The larger gear of a servo gearbox's fast stage sits on the end of a bevel pinion shaft. Measure from the back of the bearing ring against which it is clamped.
- Mate: 24 teeth, module 2.5, 20° right-hand helix, no profile shift, at 113.07 mm centres, spanning 16 to 50 mm. Ratio 2.54.
- Shaft seat 35.04 mm; key 10 mm wide, 32 mm long, 3 mm proud. A locknut bears at 48 mm.
- Up to 6.5 mm the part lies inside a carrier's 80 mm bore.
- The carrier is held by six M8 cap screws on a 116 mm circle, with 13 mm heads that reach 14.5 mm. They must go in and out with this gear in place.
- 97 N m, 280 N m peak, both ways; 787 rpm; oil.
- No gear grinder in the works. Yearly need: 300.

The screws settle the shape. The gear covers them, so six 15 mm holes on the same 116 mm circle let the 13 mm heads and the key pass. The holes leave 12.5 mm of steel below the tooth roots.

Ratio and centre distance give 61 teeth with a left-hand helix, 167 mm over the tips. The teeth are 30 mm wide, from 18 to 48 mm. The pinion overlaps them by 2 mm at each end, and the screw heads stay 3.5 mm clear. Peak tooth force is 280/0.0811 = 3.45 kN, or 46 MPa over width and module, so there is margin. A slim 54 mm hub reaches through the carrier's bore to the bearing ring.

The steel is 16MnCr5: turned, broached for the key, drilled, hobbed and case-hardened, then lapped with the pinion because there is no gear grinder. Hardening shifts the bore by hundredths of a millimetre, as much as its fit, so 0.3 mm is left on its diameter and it is ground or hard-turned to size, centred by the teeth, before the lapping. The 35 mm bore is 0.04 mm tight on its seat, so reversals don't work on the key alone.

The part in build123d (millimetres):

```python
"""First wheel. Z runs along its shaft, away from the bevel pinion; the back of the bearing ring lies at z = 170. The mating pinion's start and end are measured from z = 256.5."""

import math
from collections import namedtuple
from build123d import *

Helical = namedtuple("Helical", "module teeth helix shift thinning start end")  # start and end lie along the piece's axis
PRESSURE_ANGLE, ROOT_FILLET = 20, 0.4  # the fillet's height in modules
ROOT_CURVE = [(1, 1), (0.9, 0.45), (0.75, 0.16), (0.5, -0.01), (0.17, -0.02)]  # as the hob leaves it: shares of half a space and of that height
INPUT_PINION = Helical(2.5, 24, 20, 0, 0.09, -70.5, -36.5)
FIRST_WHEEL = Helical(2.5, 61, -20, 0, 0.07, 188, 218)


def pitch_radius(gear):
    return gear.module * gear.teeth / 2 / math.cos(math.radians(gear.helix))


def tip_diameter(gear):
    return 2 * (pitch_radius(gear) + gear.module * (1 + gear.shift))


GASKET = 0.5
Key = namedtuple("Key", "width height length in_shaft in_hub shaft at")  # DIN 6885 A; at: its middle along the shaft
KEY_EDGE = 0.5  # the keys' chamfer, and the radius in their seats
FIRST_KEY = Key(10, 8, 32, 5, 3.3, 35, 194)
INPUT_X = 224
CARRIER_CIRCLE = 116
PLATE_T = 32
PLATE_X = INPUT_X + GASKET
ADAPTER_X = PLATE_X + PLATE_T
FIRST_HUB = 170
WEB_HOLE = 15  # the carrier's screws pass through the first wheel, so the pinion goes in and out as one set unit
UP = (Align.CENTER, Align.CENTER, Align.MIN)


def on_circle(diameter, count, first=0):
    return [(diameter / 2 * math.cos(a), diameter / 2 * math.sin(a)) for a in (math.radians(first + 360 * k / count) for k in range(count))]


def stepped(start, *steps, edge=1.0, bore=False):
    """A turned outline of (diameter, z) from steps (diameter, end); every outer corner is chamfered."""
    side, points = -1 if bore else 1, []
    for k, (d, end) in enumerate(steps):
        drops = [side * (d - steps[n][0]) / 2 if 0 <= n < len(steps) else 2 * edge for n in (k - 1, k + 1)]
        first, last = [min(edge, math.floor(drop * 6) / 10) if drop > 0.45 else 0 for drop in drops]
        points += [(d - 2 * side * first, start), (d, start + first)] if first else [(d, start)]
        points += [(d, end - last), (d - 2 * side * last, end)] if last else [(d, end)]
        start = end
    return points


def half_section(outside, inside=None):
    """The sketch that is revolved about Z, between two outlines of (diameter, z)."""
    inside = inside or [(0, outside[0][1]), (0, outside[-1][1])]
    with BuildSketch(Plane.XZ) as sketch:
        Polygon(*[(d / 2, z) for d, z in outside + inside[::-1]], align=None)
    return sketch.sketch


def keyway(key):
    with BuildPart() as way:
        Box(key.shaft / 2 + key.in_hub, key.width, 800, align=(Align.MIN, Align.CENTER, Align.CENTER))
        fillet(way.edges().filter_by(Axis.Z), KEY_EDGE)
    return way.part


def involute(base, radius):
    angle = math.acos(min(base / radius, 1))
    return math.tan(angle) - angle


def twist(gear, z):
    """Degrees by which the teeth have wound on at z."""
    return math.degrees((z - gear.start) * math.tan(math.radians(gear.helix)) / pitch_radius(gear))


def helical_gaps(gear):
    """The tooth spaces of a helical gear as one ring; a tooth stands on +X at the gear's start."""
    pitch, slope = pitch_radius(gear), math.tan(math.radians(PRESSURE_ANGLE))
    base = pitch * math.cos(math.atan(slope / math.cos(math.radians(gear.helix))))
    root, top = pitch - gear.module * (1.25 - gear.shift), tip_diameter(gear) / 2 + 0.3
    half = (math.pi / 2 + 2 * gear.shift * slope) / gear.teeth - gear.thinning / 2 / pitch + involute(base, pitch)
    foot = max(base, root + ROOT_FILLET * gear.module)
    flank = [(r, half - involute(base, r)) for r in (foot + (top - foot) * (k / 5) ** 1.5 for k in range(6))]
    space = math.pi / gear.teeth - flank[0][1]  # half a space at the flanks' feet
    gap = [(root + (foot - root) * rise, math.pi / gear.teeth + side * across * space) for side in (-1, 1) for across, rise in ROOT_CURVE[::-side]]
    start, end = gear.start - 0.5, gear.end + 0.5
    with BuildSketch(Plane.XY.offset(start)) as ring:
        Circle(top + 3)
        with BuildLine():
            for k in range(gear.teeth):
                middle = 2 * math.pi * k / gear.teeth + math.radians(twist(gear, start))
                rising, falling = [[(r * math.cos(middle + side * a), r * math.sin(middle + side * a)) for r, a in flank] for side in (-1, 1)]
                floor = [(r * math.cos(middle + a), r * math.sin(middle + a)) for r, a in gap]
                Spline(*rising)
                Line(rising[-1], falling[-1])
                Spline(*falling[::-1])
                Spline(*floor)
        make_face(mode=Mode.SUBTRACT)
    return Solid.extrude_linear_with_rotation(ring.sketch.face(), (0, 0, start), (0, 0, end - start), twist(gear, end) - twist(gear, start))


def meshed(teeth, toward, phase, near):
    """The turn next to near at which a gear, whose mate lies at the angle toward, meets that mate's phase with a tooth in a space."""
    first, step = toward + (180 - phase) / teeth, 360 / teeth
    return first + step * round((near - first) / step)


ROTOR_TURN = -90  # the mating pinion's turn about its own axis, as drawn
PINION_TURN = meshed(FIRST_WHEEL.teeth, 90, (ROTOR_TURN + 90 + twist(INPUT_PINION, FIRST_WHEEL.start - ADAPTER_X)) * INPUT_PINION.teeth, 90)
FIRST_BLANK = stepped(FIRST_HUB, (54, FIRST_WHEEL.start), (tip_diameter(FIRST_WHEEL), FIRST_WHEEL.end)), stepped(FIRST_HUB, (FIRST_KEY.shaft, FIRST_WHEEL.end), edge=0.6, bore=True)


def keyed_gear(blank, gear, key):
    with BuildPart() as wheel:
        revolve(half_section(*blank), Axis.Z)
        add(keyway(key), mode=Mode.SUBTRACT)
        add(helical_gaps(gear), mode=Mode.SUBTRACT)
    return wheel.part


WEB_HOLES = on_circle(CARRIER_CIRCLE, 6, -PINION_TURN)

blank = keyed_gear(FIRST_BLANK, FIRST_WHEEL, FIRST_KEY)
with BuildPart() as wheel:
    add(blank)
    with Locations(*[(x, y, FIRST_WHEEL.start) for x, y in WEB_HOLES]):
        Cylinder(WEB_HOLE / 2, FIRST_WHEEL.end - FIRST_WHEEL.start, align=UP, mode=Mode.SUBTRACT)

result = wheel.part
```
